A forklift's electronics are to be wired and tested on the bench, then hung 10 mm before a steel wall that is drilled to suit, 200 a year, indoors. From centreline and floor, the units (width x height, centre) are: drives 44 x 150 at x = -320, -265, -210, z = 440; computer 150 x 110 (-245, 780); router 120 x 70 (-245, 645); safety controller 160 x 100 (-53, 797); converters 90 x 70 (140, 800), 90 x 60 (255, 800); contactors 56 x 56 at x = 80, 140, 200, z = 680; relay 48 x 44 (60, 785); fuses 80 x 84 (275, 682); each has M4 tabs above and below, its height plus 14 mm apart. A board stands 6 mm off the plate's front on six M3 points at x = -110, -35, 40, z = 633, 723; a sensor with a 17 mm nut comes through at (-140.5, 708), a battery and motors fill x > -170 below z = 610, and all units weigh 7 kg.

The units fill a band across the top and a column at the lower left, so the plate is L-shaped. It stops at x = -175 and z = 615, just clear of battery and motors.

I choose 5052 aluminium, 6 mm thick. It weighs 3.6 kg where steel would weigh over 10, which matters when the wired plate is lifted in by hand, and it spreads the heat of drives and converters. It needs no paint.

The thickness comes from the threads: 26 M4 holes are tapped straight into the plate, with 6 mm of engagement, so no nuts are needed behind it, where only 10 mm are free. The board's six standoffs, 12 mm long from the plate's rear face, are pressed into 4.2 mm holes.

Nine 6.6 mm holes, spread along the edges and between the units, take the screws to the wall, so they can be reached with everything mounted. A 26 mm hole clears the sensor's nut. Outline and holes are laser-cut in one go.

The part in CadQuery (millimetres):

```python
"""Electrical plate, drawn lying flat: x from the centreline, y the height above the floor, and the face toward the wall on z = 0."""

import cadquery as cq

DECK_TOP = 125
LIFT_HEIGHT = 380
STROKE = LIFT_HEIGHT - DECK_TOP
BACK_TOP = 460
RIB_X = 133
RIB_T = 15
RIB_TOP = BACK_TOP
LIMITS = [(-RIB_X - RIB_T / 2, RIB_TOP + 7), (-RIB_X - RIB_T / 2, RIB_TOP + STROKE - 7)]
PANEL_T = 6
PANEL_HOLES = [(-330, 325), (-190, 325), (-330, 560), (-330, 850), (-145, 780), (70, 630), (70, 850), (325, 850), (325, 715)]
UNITS = {"Servo drive": (44, 150, 110, [(0, 62.5 - 25 * k) for k in range(6)], [(-320, 440), (-265, 440), (-210, 440)]),
         "Computer": (150, 110, 60, [(x, y) for y in (28, -28) for x in (-54, -18, 18, 54)], [(-245, 780)]),
         "Radio router": (120, 70, 35, [(x, y) for y in (15, -15) for x in (-36, 0, 36)], [(-245, 645)]),
         "Safety controller": (160, 100, 90, [(26 * k - 65, y) for y in (36, 12, -12, -36) for k in range(6)], [(-53, 797)]),
         "Converter 24 V": (90, 70, 45, [(-28, -15), (0, -15), (28, -15), (0, 18)], [(140, 800)]),
         "Converter 12 V": (90, 60, 40, [(-28, -12), (0, -12), (28, -12)], [(255, 800)]),
         "Contactor": (56, 56, 70, [(-16, 12), (16, 12), (0, -16)], [(80, 680), (140, 680), (200, 680)]),
         "Precharge relay": (48, 44, 40, [(-12, -10), (12, -10), (0, 12)], [(60, 785)]),
         "Fuse box": (80, 84, 40, [(-26, 0), (0, 0), (26, 0), (-13, -28), (13, -28), (-26, 28), (0, 28), (26, 28)], [(275, 682)])}
UNIT_TAB = 14
BOARD_X = -35
BOARD_Z = 678
BOARD_HOLES = [(x, y) for x in (-75, 0, 75) for y in (-45, 45)]
CLEAR = {3: 3.4, 4: 4.5, 5: 5.5, 6: 6.6, 8: 9, 10: 11, 12: 13.5}
SIDES = (-1, 1)

UNIT_HOLES = [(x, z + s * (h + UNIT_TAB) / 2) for _, h, _, _, places in UNITS.values() for x, z in places for s in SIDES]
STANDOFFS = [(BOARD_X + x, BOARD_Z + y) for x, y in BOARD_HOLES]

plate = (
    cq.Workplane("XY")
    .polyline([(-345, 310), (-175, 310), (-175, 615), (340, 615), (340, 865), (-345, 865)])
    .close()
    .extrude(PANEL_T)
    .edges("|Z and (<X or >X or <Y)")
    .fillet(8)
    .edges(cq.selectors.NearestToPointSelector((-175, 615, PANEL_T / 2)))
    .fillet(10)
)

plate = (
    plate.faces(">Z")
    .workplane(origin=(0, 0, 0))
    .pushPoints(PANEL_HOLES)
    .hole(CLEAR[6])
    .pushPoints(UNIT_HOLES)
    .hole(4)
    .pushPoints(STANDOFFS)
    .hole(4.2)
    .pushPoints(LIMITS[1:])
    .hole(26)
)

result = plate
```
